The carriage of a desktop mill crosses between two frame uprights and carries a vertical slide on its front. This part closes the carriage from below.

Datum: the vertical lead screw; x forwards, y sideways.

- Two 12 mm guide rods at (0, ±30), tapped M5, reach 2.5 mm below the carriage's column and must stay parallel.
- The column, 20 mm in x and 40 mm in y, centred at x = −29, ends on this part. It has M5 threads at (−29, ±10).
- A sealed bearing, 5 x 16 x 5 mm, lies on the datum, from 2.5 to 7.5 mm below the column's end. It takes 100 N up and down; an 8 mm spacer and a nut turn beneath it.
- At the ends of cross travel, an upright's face is 34 mm from the datum in y, everywhere behind x = −14.
- A 19 mm chuck passes in front, on an axis at x = 43.5.
- Chips fly up from below. 1,500 needed yearly.

The uprights and the rods ask for different widths. The rods' seats reach 36 mm from the centre, but behind x = −14 only 34 mm is free. So the outline steps: 56 mm wide at the back, and 74 mm wide from x = −13 forwards, where the plate passes in front of the uprights. A 4.5 mm radius in the inside corners lets an ordinary cutter make the step. The front edge at x = 21.5 stays clear of the chuck.

The material is 10 mm 6061-T6 plate, milled and anodised. Rod seats, 12.02 mm wide and 2.5 mm deep, are bored together with the bearing's seat, so that rods and screw stay parallel. The cost of this width is a wall of only 1 mm outside each rod seat.

The bearing is pressed in from above into 15.985 mm. A 2.5 mm lip carries downward thrust and a circlip carries upward thrust. Four 5.5 mm holes take the screws into rods and column.

The part in FreeCAD (millimetres):

```python
"""Bottom plate."""

import FreeCAD as App
import Part
from FreeCAD import Vector

PLATE, SIDE_PLATE = 10, 8
M5_CLEAR = 5.5
CELL = 20
SMALL_CORNER = 1.5
WEB_OFFSET = 21
LIFT_OFFSET = 50
CAP_BACK, CAP_STEP, CAP_FRONT, CAP_WIDTH, CAP_CORNER, INSIDE_CORNER = -61, -13, 21.5, 74, 5, 4.5
LIFT_RODS = 60
CARRIAGE_HALF = CELL + SIDE_PLATE
ROD_SEAT = 12.02
ROD_SINK = 2.5
BEARING_SEAT = 15.985
BEARING_WIDTH = 5
BEARING_SHOULDER = 12
BEARING_LIP = 2.5
CIRCLIP_GROOVE = 16.8
CIRCLIP_SLOT = 1.1
BEARING_DEPTH = BEARING_LIP + BEARING_WIDTH


def pair(x, span, y=0):
    return [(x, y - span / 2), (x, y + span / 2)]


CAP_BOLTS = pair(0, LIFT_RODS) + pair(WEB_OFFSET - LIFT_OFFSET, CELL)


def fillet_corners(plate, corners, radius):
    middles = [Vector(x, y, PLATE / 2) for x, y in corners]
    edges = [
        edge
        for edge in plate.Edges
        if any(edge.CenterOfMass.distanceToPoint(middle) < 0.001 for middle in middles)
    ]
    return plate.makeFillet(radius, edges)


def bearing_seat(plate):
    shoulder = Part.makeCylinder(BEARING_SHOULDER / 2, PLATE)
    seat = Part.makeCylinder(BEARING_SEAT / 2, PLATE - BEARING_LIP, Vector(0, 0, BEARING_LIP))
    groove = Part.makeCylinder(CIRCLIP_GROOVE / 2, CIRCLIP_SLOT, Vector(0, 0, BEARING_DEPTH))
    return plate.cut(shoulder).cut(seat).cut(groove)


def carriage_cap():
    back = Part.makeBox(
        CAP_STEP - CAP_BACK, 2 * CARRIAGE_HALF, PLATE, Vector(CAP_BACK, -CARRIAGE_HALF, 0)
    )
    front = Part.makeBox(
        CAP_FRONT - CAP_STEP, CAP_WIDTH, PLATE, Vector(CAP_STEP, -CAP_WIDTH / 2, 0)
    )
    cap = back.fuse(front).removeSplitter()

    small_corners = pair(CAP_BACK, 2 * CARRIAGE_HALF) + pair(CAP_STEP, CAP_WIDTH)
    cap = fillet_corners(cap, small_corners, SMALL_CORNER)
    cap = fillet_corners(cap, pair(CAP_FRONT, CAP_WIDTH), CAP_CORNER)
    inside_corners = pair(CAP_STEP, 2 * CARRIAGE_HALF)
    cap = fillet_corners(cap, inside_corners, INSIDE_CORNER)

    for x, y in CAP_BOLTS:
        cap = cap.cut(Part.makeCylinder(M5_CLEAR / 2, PLATE, Vector(x, y, 0)))
    for x, y in CAP_BOLTS[:2]:
        cap = cap.cut(Part.makeCylinder(ROD_SEAT / 2, ROD_SINK, Vector(x, y, PLATE - ROD_SINK)))
    return cap


result = bearing_seat(carriage_cap())
Part.show(result)
```
